Background: on the swing spindle of a wafer robot, bearings, spacers, a pulley and a sensor flag are stacked against a shoulder. This part clamps the stack from above. Heights count from the flag's top face.

- Spindle: stainless steel, thread M25 × 1, ending at 6.5 mm.
- Flag: 1 mm sheet, with a ring 32 mm across round the spindle. It must be pressed flat all round.
- Sensor jaws stand 18 mm from the axis beside the stack, fitted after tightening.
- The arms' hub comes down to 8.5 mm.
- The drive reverses at every exchange, with up to 4 N m at stall. The stack must stay tight.
- It must come off again for service, with an ordinary spanner.
- ISO class 3 air, 15 to 35 °C; 60 a year.

A stainless nut on the stainless spindle could seize, and this one has to come off for service. It is therefore turned from aluminium 6061-T6, with thread and bearing face cut in one chucking so that the face pulls square on the stack.

The nut is 32 mm across, the same as the flag's ring, and clears the sensor jaws by 2 mm. At 6 mm high it has six turns of thread, ends 0.5 mm below the spindle's tip and leaves 2.5 mm under the hub at its lowest.

Two flats, 30 mm apart, take an open spanner. They are milled only into the upper 3 mm. The lower half stays round, so the flag is pressed over the whole ring and not just between the flats. Medium thread lock holds the nut through the reversals, and a spanner still undoes it.

The model, in OpenSCAD:

```openscad
// Sleeve nut. M25 x 1, with two flats for a spanner.

$fn = 96;
eps = 0.01;

LEAD_IN = 0.5;
SLEEVE_BEARING = [25, 37, 7];
PULLEY_HUB_D = 32;
SLEEVE_NUT_H = 6;
SLEEVE_NUT_FLATS = 30;

bore = SLEEVE_BEARING[0];

// Revolves a closed outline of [diameter, height] about z.
module turn(profile) {
    rotate_extrude()
        polygon([for (p = profile) [p[0] / 2, p[1]]]);
}

module spanner_flats(flats, top, length) {
    for (side = [-1, 1])
        translate([side * flats, 0, top - length])
            linear_extrude(length + eps)
                square(flats, center = true);
}

difference() {
    turn([
        [bore, 0],
        [PULLEY_HUB_D, 0],
        [PULLEY_HUB_D, SLEEVE_NUT_H - LEAD_IN],
        [PULLEY_HUB_D - 2 * LEAD_IN, SLEEVE_NUT_H],
        [bore, SLEEVE_NUT_H]
    ]);
    spanner_flats(SLEEVE_NUT_FLATS, SLEEVE_NUT_H, SLEEVE_NUT_H / 2);
}
```
